A 750 kg wafer washer stands on two base frames docked end to end, and this sill lies across each end of both: four per machine, 160 a year. From its left end and near face, sills 100 mm wide and 50 mm high meet its side at 0, 435, 897 and 1,250 mm; frame posts stand on top; bosses for the levelling feet, 29.8 mm across and 50 mm high, sit at 42 and 1,308 mm, 50 mm in; M6 screws of the docking straps enter from above at 360 and 1,180 mm, 40 mm from the joint, which is the far face of one sill and the near face of the next; and the sill at the machine's near end takes cover catches on its near face, each with two M3 screws 34 mm apart, centred at 197, 538, 772 and 1,235 mm and 35 mm up. On an uneven floor one sill may carry half the weight.

Half of 750 kg is 3,680 N, and the feet stand 1,266 mm apart. The sill is S235 rectangular tube, 100 x 50 x 4 mm, sawn to 1,350 mm, drilled and tapped, and powder coated after welding. With the whole load at mid-span the stress is 3,680 × 1,266/4/18,300 = 64 MPa, about a quarter of the steel's yield.

The 30 mm holes for the foot bosses go through top and bottom, so each boss can be welded to both walls and a foot's push doesn't rest on one 4 mm sheet.

One part serves all four places. The sills at the joint face it with opposite sides, so the top has two rows of M6 threads, 40 and 60 mm from the near face, and each of those two uses one row. The catch threads are also in every sill, though only the one at the machine's near end uses them. The 4 mm wall gives an M6 screw four turns of thread.

The part in build123d (millimetres):

```python
"""End sill."""

from collections import namedtuple
from build123d import *

X, Y, Z = Vector(1, 0, 0), Vector(0, 1, 0), Vector(0, 0, 1)
ADD, CUT = Mode.ADD, Mode.SUBTRACT
HERE = [Location()]
WIDTH = 1350
LENGTH = 1165
INDEXER_Y0, INDEXER_Y1 = 1170, 1890
TIMBER = (250, 62, 112)
SILL_W, SILL_H, FRAME_WALL = 100, 50, 4
SILL_Z = TIMBER[2]
FLOOR_Z = SILL_Z + SILL_H
FOOT_XS = (42, WIDTH - 42)
CATCH_XS, CATCH_Z = (197, 538, 772, 1235), 147
CAP = "ISO4762"
BUTTON = "ISO7380"
GRUB = "ISO4026"
PITCH = {3: 0.5, 4: 0.7, 5: 0.8, 6: 1, 8: 1.25, 16: 2}
CLEARANCE = {3: 3.4, 4: 4.5, 5: 5.5, 6: 6.6, 8: 9}
HEADS = {  # across, high, key
    CAP: {3: (5.5, 3, 2.5), 4: (7, 4, 3), 5: (8.5, 5, 4), 6: (10, 6, 5), 8: (13, 8, 6)},
    BUTTON: {3: (5.7, 1.65, 2), 4: (7.6, 2.2, 2.5), 5: (9.5, 2.75, 3)},
    GRUB: {3: (3, 0, 1.5), 4: (4, 0, 2)},
}
Screws = namedtuple("Screws", "kind d length grip sink places")


def grid(xs, ys, zs):
    return [(x, y, z) for x in xs for y in ys for z in zs]


def spots(xs, ys, zs):
    return [Pos(p) for p in grid(xs, ys, zs)]


def both(v):
    return (-v, v)


def each(outer, *inner):
    """The inner places, repeated in each outer one."""
    return [a * b for a in outer for b in inner]


def screws(kind, d, length, grip, way, points, on=HERE, sink=0):
    """Screws whose heads bear at the points and whose shanks point along way, clear for grip and then in thread."""
    return Screws(kind, d, length, grip, sink, each(on, *(Location(Plane(p, z_dir=-way)) for p in points)))


def within(outer, group):
    return group._replace(places=each(outer, *group.places))


def rods(d, starts, way, length, mode=ADD):
    with Locations(*(Location(Plane(p, z_dir=way)) for p in starts)):
        Cylinder(d / 2, length, align=(Align.CENTER, Align.CENTER, Align.MIN), mode=mode)


def holes(d, starts, way, depth):
    rods(d, starts, way, depth, CUT)


def outline(plane, corners):
    """A sketch through corners (u, v), or (u, v, radius) where it is rounded."""
    with BuildSketch(plane) as shape:
        turn = sum(a[0] * b[1] - a[1] * b[0] for a, b in zip(corners, [*corners[1:], corners[0]]))
        Polygon(*(c[:2] for c in (corners if turn > 0 else corners[::-1])), align=None)
        for radius in sorted({c[2] for c in corners if len(c) > 2 and c[2]}):
            fillet([shape.vertices().sort_by_distance((c[0], c[1], 0))[0] for c in corners if c[2:] == (radius,)], radius)
    return shape.sketch


def prism(axis, start, end, corners, mode=ADD):
    """An outline extruded along an axis. Its corners are (y, z) along X, (x, z) along Y and (x, y) along Z."""
    plane = Plane.YZ.offset(start) if axis == X else Plane.XZ.offset(-start) if axis == Y else Plane.XY.offset(start)
    extrude(outline(plane, corners), amount=end - start, dir=axis, mode=mode)


def oblong(u0, u1, v0, v1, radius):
    return [(u0, v0, radius), (u1, v0, radius), (u1, v1, radius), (u0, v1, radius)]


def bore_for(group, on, d, top, depth):
    places = [seat.inverse() * place * Pos(0, 0, top) for seat in on for place in group.places]
    distinct = {tuple(round(v, 2) + 0 for v in (*p.position, *p.z_axis.direction)): p for p in places}
    with Locations(*distinct.values()):
        Cylinder(d / 2, depth, align=(Align.CENTER, Align.CENTER, Align.MAX), mode=CUT)


def clear(*groups, on=HERE):
    """Clearance holes and counterbores for these screws, in a piece that stands at the places on."""
    for group in groups:
        bore_for(group, on, CLEARANCE[group.d], 0, group.grip)
        if group.sink:
            bore_for(group, on, HEADS[group.kind][group.d][0] + 1, group.sink, group.sink)


def tap(*groups, on=HERE, pitches=3):
    """Tapped holes for these screws, so many pitches deeper than their tips."""
    for group in groups:
        bore_for(group, on, group.d, -group.grip, group.length - group.grip + pitches * PITCH[group.d])


def make_tube(size, wall, on=HERE, tapped=(), cleared=()):
    """A sawn length of rectangular tube."""
    along = size.index(max(size))
    w, h = (s for k, s in enumerate(size) if k != along)
    with BuildPart() as tube:
        prism((X, Y, Z)[along], 0, size[along], oblong(0, w, 0, h, 1.5 * wall))
        prism((X, Y, Z)[along], 0, size[along], oblong(wall, w - wall, wall, h - wall, wall / 2), CUT)
        tap(*tapped, on=on)
        clear(*cleared, on=on)
    return tube.part


END_SILLS = spots([0], (0, LENGTH - SILL_W, INDEXER_Y0, INDEXER_Y1 - SILL_W), [SILL_Z])
CATCHES = spots(CATCH_XS, [0], [CATCH_Z])
DOCK_PLATES = spots((330, 1150), [LENGTH - 55], [FLOOR_Z])
CATCH_SCREWS = screws(BUTTON, 3, 8, 2, Y, grid(both(17), [-2], [0]))
DOCK_SCREWS = screws(CAP, 6, 12, 6, -Z, grid([30], (15, 100), [6]))

with BuildPart() as sill:
    add(make_tube((WIDTH, SILL_W, SILL_H), FRAME_WALL))
    holes(30, grid(FOOT_XS, [SILL_W / 2], [0]), Z, SILL_H)
    tap(within(CATCHES, CATCH_SCREWS), on=END_SILLS[:1])
    tap(within(DOCK_PLATES, DOCK_SCREWS), on=END_SILLS)

result = sill.part
```
